- Rear half of a claw-shaped hand for a toy robot. The claw doesn't grip; a child turns the hand up to 90° each way.
- Datum: wrist axis at the lower face of the arm's cuff.
- Cuff: a 12.4 mm bore, 3.2 mm high, free above, split into two shells that are closed round the wrist. A 10 x 1.5 mm O-ring gives the friction.
- Stop rib in each arm shell: 3.2 to 5.6 mm outward of the axis, tip 8.6 mm from the seam.
- Front half: meets this one in the plane of the wrist axis. It has a 1 mm high tongue, 0.90 to 1.66 mm in from the outline, and one boss for a 2.3 x 8 screw, 12 mm outward and 16 mm down.
- Gets knocked and dropped indoors.
- Quantity: 100,000 a year.

One screw low in the palm can't keep the top of the hand shut, so the wrist does that. Each half carries half of a flanged peg, and the arm's cuff closes round both. The 12.1 mm shank turns in the 12.4 mm bore, a 10 mm groove squeezes the O-ring to 1.2 mm, and a 17.6 mm flange above the cuff keeps the hand on. A lug on the flange points toward the body at rest and meets a rib after 90°.

Fingers and thumb are one fixed hollow form, with edges rounded for small hands. ABS with 1.7 mm walls takes knocks, and the half shell comes out of a two-plate mould without slides. The peg is bored out to a 1.8 mm wall under the groove, to avoid sink marks there. The screw head sits in a 5 mm well with a 2 mm floor, and a rebate along the seam takes the front half's tongue.

The model, in CadQuery:

```python
"""Right hand rear. X runs outward from the wrist axis, Y up and Z to the rear; the lower face of the arm's cuff lies at Y = 119."""

import math
import cadquery as cq

WALL = 1.7
DRAFT = 0.6  # bosses, ribs and wells
LIP_HEIGHT, LIP_OUTER, LIP_PLAY = 1, 0.84, 0.06  # stepped seam
DEEP = 42  # further than any wall lies from its seam
WRIST_Z = 119
FINGERS = [(18, 118.5, 3), (20.5, 103, 14), (15, 90, 16), (3, 81.5, 16), (-10.5, 80.5, 3), (-12, 87, 3),
           (-2, 88.5, 6), (6.5, 96.5, 4), (1.5, 106, 8), (-4.5, 111.5, 3), (-9.5, 111.5, 3), (-9.5, 118.5, 3)]
THUMB = [(-2, 118, 2.5), (-5, 111, 3), (-10, 104.5, 3), (-7, 96.5, 3), (-10, 91.5, 2.5), (-15.5, 92, 3), (-21, 101.5, 5), (-15, 118, 2.5)]
FINGERS_DEPTH, THUMB_DEPTH, HAND_EDGE, HAND_CROWN_AT, HAND_CROWN = 13, 7.5, 2, (0, 110), 75
WELL_D, WELL_FLOOR, TUBE_D, CLEAR_D = 5, 2, 7.3, 2.6
HAND_SCREWS = [(12, 103)]
SMALL_RING = 10
SQUEEZED, PEG_PLAY, GROOVE = 1.2, 0.15, 2.1
SEAT, FLANGE, FLANGE_RISE, PEG_WALL = 3.2, 2.4, 2.6, 1.8
LUG_RISE = 3
LUG_HALF = 3.2
RUNNING = 0.2
WRIST_ROOT = -1.4


def outline(corners, inset=0.0):
    """A closed wire through clockwise corners (x, y, radius), drawn in by inset."""
    points = [cq.Vector(x, y) for x, y, _ in corners]
    ways = [(b - a).normalized() for a, b in zip(points, points[1:] + points[:1])]
    bends = []
    for point, before, after, corner in zip(points, ways[-1:] + ways, ways, corners):
        turn = math.atan2(before.cross(after).z, before.dot(after))
        point = point + cq.Vector(before.y + after.y, -before.x - after.x) * (inset / (1 + before.dot(after)))
        radius = corner[2] + inset * math.copysign(1, turn)
        cut = radius * abs(math.tan(turn / 2))
        bends.append((point - before * cut, point + after * cut))
    path = cq.Workplane("XY").moveTo(bends[-1][1].x, bends[-1][1].y)
    for start, end in bends:
        path = path.lineTo(start.x, start.y).tangentArcPoint((end.x, end.y), relative=False)
    return path.close()


def post(at, diameter, tip, root):
    """A round boss: the diameter holds at its tip, and grows toward its root."""
    length = root - tip
    grown = diameter / 2 + length * math.tan(math.radians(DRAFT))
    return cq.Workplane(obj=cq.Solid.makeCone(diameter / 2, grown, length, cq.Vector(*at, tip), cq.Vector(0, 0, 1)))


def skin(inset=0.0):
    """The outer body of a half shell, or, drawn in by its wall, the room inside."""
    edge = max(HAND_EDGE - inset, 0.4)
    crown = cq.Workplane("YZ", origin=(*HAND_CROWN_AT, FINGERS_DEPTH - HAND_CROWN)).sphere(HAND_CROWN - inset)
    fingers = (
        outline(FINGERS, inset)
        .extrude(FINGERS_DEPTH + 1, taper=1)
        .intersect(crown)
        .faces("%SPHERE").edges().fillet(edge)
    )
    thumb = (
        outline(THUMB, inset)
        .extrude(THUMB_DEPTH - inset, taper=1)
        .faces(">Z").edges().fillet(edge)
    )
    return fingers.union(thumb)


def seam_prism(inset, height):
    """The outline of the hand on its seam, drawn in by inset and run straight up."""
    return outline(FINGERS, inset).extrude(height).union(outline(THUMB, inset).extrude(height))


def rebate():
    height = LIP_HEIGHT + LIP_PLAY + 0.5
    return seam_prism(LIP_OUTER, height).cut(seam_prism(WALL + 0.15, height)).translate((0, 0, -0.5))


def well(at):
    """Counterbore that takes the screw head, and the hole through its floor."""
    hole = cq.Workplane("XY", origin=(*at, -2)).circle(CLEAR_D / 2).extrude(WELL_FLOOR + 3)
    return post(at, WELL_D, WELL_FLOOR, DEEP).union(hole)


def peg(ring, root):
    """Half a peg, moulded on a shell."""
    # X runs along the axis of the joint into the seat, Y along the lug of the wrist
    place = cq.Plane(origin=(0, WRIST_Z, 0), xDir=(0, 1, 0), normal=(0, 0, 1))
    seat_radius = ring / 2 + SQUEEZED

    # Shank, ring groove and flange; the cones of the flange are its draft.
    shank, flange = seat_radius - PEG_PLAY, seat_radius + FLANGE_RISE
    g0, g1, f0, f1 = (SEAT - GROOVE) / 2, (SEAT + GROOVE) / 2, SEAT + RUNNING, SEAT + RUNNING + FLANGE
    profile = [(root, 0), (root, shank), (g0 - 0.05, shank), (g0 + 0.05, ring / 2), (g1 - 0.05, ring / 2), (g1 + 0.05, shank),
               (f0, shank), (f0 + 0.15, flange), (f1 - 0.15, flange), (f1 + 0.25, 0)]
    body = cq.Workplane(place).polyline(profile).close().revolve(180, (0, 0, 0), (1, 0, 0))

    stop_lug = (
        cq.Workplane(place)
        .moveTo(f0 + FLANGE / 2, seat_radius + (FLANGE_RISE + LUG_RISE) / 2)
        .rect(FLANGE - 0.5, FLANGE_RISE + LUG_RISE)
        .extrude(LUG_HALF, taper=1)
    )
    return body.union(stop_lug)


def peg_bore(ring, root):
    """A half round notch in the seam, along the peg; it runs straight on through the lip."""
    radius = ring / 2 - PEG_WALL
    return (
        cq.Workplane("XZ", origin=(0, WRIST_Z + root, 0))
        .moveTo(radius, 0)
        .threePointArc((0, radius), (-radius, 0))
        .lineTo(-radius, -3)
        .lineTo(radius, -3)
        .close()
        .extrude(-(60 - root))
    )


def make_right_hand_rear():
    room = skin(WALL)
    for at in HAND_SCREWS:
        room = room.cut(post(at, TUBE_D, 0, DEEP))

    shell = skin().union(peg(SMALL_RING, WRIST_ROOT)).cut(room)
    shell = shell.cut(rebate()).cut(peg_bore(SMALL_RING, WRIST_ROOT - 2))
    for at in HAND_SCREWS:
        shell = shell.cut(well(at))
    return shell


result = make_right_hand_rear()
```
